Please design the stand for a safety laser scanner at the corner of a driverless platform. Each platform has two, so 200 a year.

The origin is the scanner's axis at its underside; x points into the platform. The scanner is 100 mm across, weighs 0.67 kg, and has four M5 threads in its underside on a 50 × 44 mm grid, 50 along x. The platform's floor plate lies 102 mm below, with two M6 threads at x = 75, y = ±20 mm.

A chassis wall runs at 45° behind the scanner: keep x − y below 125 mm.

The scan plane must stay level within 0.1° while driving, so that it keeps its height far out. The M5 screws come from below and the M6 ones from above. It stands indoors behind a cover.

A Z of one 4 mm S235 sheet does the job: a shelf under the scanner, an upright web and a foot that points inward. It is laser-cut with all its holes and bent twice, so nothing is welded or milled.

The web's outer face is at x = 49 mm. That leaves room under the shelf for the M5 heads, and on the foot for a driver on the M6 screws.

The scanner's 6.6 N acts 47 mm from the web. Over its 100 mm of height the web leans by 6.6 × 47 × 100 / (210,000 × 373) = 0.0004 rad, or 0.02°. In 2 mm sheet it would be eight times as much, over the limit.

The bends themselves miss the limit. A press brake holds each to about 0.5°, so the two together can tilt the shelf by 1°, ten times too much. Each scanner is therefore levelled as it is fitted, with 5 × 10 mm shim washers on its M5 screws, between shelf and scanner. All four screws get 0.3 mm, since the shelf reaches up to 14 mm beyond them and its edge would otherwise touch the tilted scanner: 14 × tan 1° = 0.24 mm. One pair needs up to 50 × tan 1° = 0.9 mm more; steps of 0.1 mm leave at most 0.06°. The shelf lies 0.3 mm below the scanner's underside to make room for them. If it is bent upward, the levelled scanner stands up to 74 × tan 1° = 1.3 mm higher, so the cover must leave that much room above it.

The bracket is 70 mm wide and its foot ends at x = 88 mm. Its nearest corner gives x − y = 123 mm, just clear of the wall.

The model, in CadQuery:

```python
"""Scanner bracket."""

import cadquery as cq

CLEARANCE_Z = 20
PLATE_T = 10
BASE_Z = CLEARANCE_Z + PLATE_T
SCANNER_Z = 132
SCANNER_HOLES = (50, 44)
CLEAR = {3: 3.4, 4: 4.5, 5: 5.5, 6: 6.6, 8: 9, 10: 11, 12: 13.5}

BRACKET_T, BRACKET_W, BRACKET_WEB = 4, 70, 49
SCANNER_SHIM = 0.3  # the least that lies between shelf and scanner; one pair of screws gets more, to level it
BRACKET_HOLES = [(BRACKET_WEB + 26, y) for y in (-20, 20)]

foot = BASE_Z + BRACKET_T - SCANNER_Z
shelf = -SCANNER_SHIM
inner = 1.5 * BRACKET_T
outer = inner + BRACKET_T

bracket = (
    cq.Workplane("XZ")
    .moveTo(BRACKET_WEB + 39, foot)
    .lineTo(BRACKET_WEB + inner, foot)
    .tangentArcPoint((BRACKET_WEB, foot + inner), relative=False)
    .lineTo(BRACKET_WEB, shelf - outer)
    .tangentArcPoint((BRACKET_WEB - outer, shelf), relative=False)
    .lineTo(-36, shelf)
    .lineTo(-36, shelf - BRACKET_T)
    .lineTo(BRACKET_WEB - outer, shelf - BRACKET_T)
    .tangentArcPoint((BRACKET_WEB - BRACKET_T, shelf - outer), relative=False)
    .lineTo(BRACKET_WEB - BRACKET_T, foot + inner)
    .tangentArcPoint((BRACKET_WEB + inner, foot - BRACKET_T), relative=False)
    .lineTo(BRACKET_WEB + 39, foot - BRACKET_T)
    .close()
    .extrude(BRACKET_W / 2, both=True)
)

scanner_holes = (
    cq.Workplane("XY", origin=(0, 0, shelf))
    .rarray(*SCANNER_HOLES, 2, 2)
    .circle(CLEAR[5] / 2)
    .extrude(-BRACKET_T)
)
foot_holes = (
    cq.Workplane("XY", origin=(0, 0, foot))
    .pushPoints(BRACKET_HOLES)
    .circle(CLEAR[6] / 2)
    .extrude(-BRACKET_T)
)

result = bracket.cut(scanner_holes).cut(foot_holes)
```
